- Job: carries the pin that drives both links of a car's wiper linkage round the motor's axis.
- Motor shaft, from behind: a 1:3 cone with an 8.6 mm small end, then M8 with a nut. Stall torque is 30 N m.
- Pin: its axis is 36 mm from the motor's. It has a 12 mm shank and a 22 mm collar, and carries balls 13 and 25.5 mm in front of the crank's face.
- Link force: up to 833 N square to the crank at stall. With one blade frozen at park, 1650 N acts on the upper ball, about 30 degrees off the crank's line.
- Behind the crank, fixed metal passes 6 mm away.
- In front, the lower ball's link swings over the nut, 12 mm from the crank's face.
- The fitter must be able to take it off the motor again.
- 50,000 a year; wet and salty.

The upper ball stands far out, so bending out of the plane decides the thickness. With a blade frozen at park, 1424 N acts along the crank, 28.5 mm from its mid-plane. On the full 24 x 6 mm between pin and eye that gives 282 MPa. The direct load adds 10 MPa, and the 833 N square to the crank bends it in its plane, with 45 MPa at its edges beside the eye. The pin's twist adds 97 MPa of shear, about 355 MPa combined at the worst spot. That is the yield of S355, with nothing to spare, so the sheet must be changed to S420MC (420 MPa) before the crank is made. A 5 mm crank would yield even then. The metal round the eye is to be tested.

The crank is pierced and blanked from 6 mm sheet with round ends, tumbled and zinc plated. Only the eye is milled: a 1:3 cone from 10 mm at the rear face to 8.7 mm at 4 mm deep, then straight. The motor's cone ends about 1.7 mm below the front face, so the nut bears on the crank and draws it tight. A plain 12 mm hole takes the pin.

CAD program (OpenSCAD, mm):

```openscad
// Crank. The eye at the origin.

$fn = 96;

CRANK_R = 36;
CRANK_W = 24;
CRANK_T = 6;
EYE_D = 8.7;
EYE_CONE_L = 4; // the eye takes the motor's standard end, a 1:3 cone and M8; thread and nut stand 9 high, 3 under the lower ball's link
DOUBLE_RIVET = 12;

eps = 0.01;

module eye() {
    rotate_extrude()
        polygon([
            [0, -eps],
            [(EYE_D + (EYE_CONE_L + eps) / 3) / 2, -eps],
            [EYE_D / 2, EYE_CONE_L],
            [EYE_D / 2, CRANK_T + eps],
            [0, CRANK_T + eps]
        ]);
}

module crank() {
    difference() {
        linear_extrude(CRANK_T)
            difference() {
                hull()
                    for (x = [0, CRANK_R])
                        translate([x, 0]) circle(d = CRANK_W);
                translate([CRANK_R, 0]) circle(d = DOUBLE_RIVET);
            }
        eye();
    }
}

crank();
```
